- A leg's swivel must turn 180° to each side and then meet a hard stop by 190°. A fixed stop cannot do that, so this loose part goes between the turning and the fixed side.
- It runs on a fixed sleeve of 27 mm diameter, in an axial gap of 2.2 mm.
- Fixed side: a key 2 mm wide stands out of the sleeve to a radius of 14.6 mm.
- Turning side: a lip 60° wide, between radii of 17 and 20 mm, passes round the outside.
- Load: 3 N m at the motor's current limit, at either end.
- Greased, indoors; it moves only in the outer half of the travel to each side.
- Six a year.

The part is a flat ring with a tab outside and a slot inside, so one laser cut from 2 mm sheet of stainless 420 gives its shape. Tumbling takes off the burr so that it runs freely on the sleeve, with 0.2 mm of play on the diameter.

The angles add up as follows. The tab is 16° wide, so the lip reaches it after 180 − 30 − 8 = 142°. The slot then lets the ring go 45° along, which makes 187°.

The ring is 33.2 mm across and passes inside the lip with 0.4 mm to spare. Only the tab reaches out to 20 mm.

The slot's ends are cut flat to lie on the key's side. At 3 N m the key pushes with 213 N on 1 × 2 mm, or 106 MPa. The tab's root bends at about 43 MPa. Stainless 304 takes both.

It does not take the bending of the ring itself. The pushes of lip and key together press the ring on the sleeve with about 350 N, just beyond the slot's end, and outside the slot only a band 1.8 mm wide and 2 mm thick is left. Worked out as a closed elastic ring on that one point of the sleeve, the band bends with about 820 N mm on a section modulus of 1.08 mm³. That is some 760 MPa, where 304 yields at about 210 MPa, so a ring of 304 would bend for good at the stop. The ring is therefore of stainless 420, hardened to about 50 HRC after cutting and tumbling, which yields above 1200 MPa. It is tempered clamped between flat plates, as its gap leaves only 0.2 mm for warp.

CAD program (FreeCAD, mm):

```python
"""Stop ring."""

import math
import FreeCAD as App
import Part
from FreeCAD import Vector

KEY_W = 2
SLEEVE_D = 27
HUB_D = 40
SWIVEL_STOP, LIP_HALF, TAB_HALF = 187, 30, 8  # degrees to each side
RING_TRAVEL = SWIVEL_STOP - (180 - LIP_HALF - TAB_HALF)
RING_D, RING_BORE, RING_T, RING_SLOT_R = 33.2, SLEEVE_D + 0.2, 2, 14.8  # stainless 420 at about 50 HRC, for the thin band outside the slot


def polar(r, angle):
    a = math.radians(angle)
    return Vector(r * math.cos(a), r * math.sin(a), 0)


def stepped_disc(right_r, right_half, left_r, left_half):
    """A disc with one radius about +x and another about -x, each arc ending at its angle to either side."""
    a, b = polar(right_r, -right_half), polar(right_r, right_half)
    c, d = polar(left_r, left_half), polar(left_r, -left_half)
    wire = Part.Wire([
        Part.Arc(a, Vector(right_r, 0, 0), b).toShape(),
        Part.LineSegment(b, c).toShape(),
        Part.Arc(c, Vector(-left_r, 0, 0), d).toShape(),
        Part.LineSegment(d, a).toShape(),
    ])
    return Part.Face(wire).extrude(Vector(0, 0, RING_T))


def slot_end(r):
    # its ends lie flat on the key
    return RING_TRAVEL + math.degrees(math.asin(KEY_W / 2 / r))


def make_stop_ring():
    tab_side = 180 - TAB_HALF
    outline = stepped_disc(RING_D / 2, tab_side, HUB_D / 2, tab_side)
    slot = stepped_disc(RING_SLOT_R, slot_end(RING_SLOT_R), RING_BORE / 2, slot_end(RING_BORE / 2))
    return outline.cut(slot)


result = make_stop_ring()
Part.show(result)
```
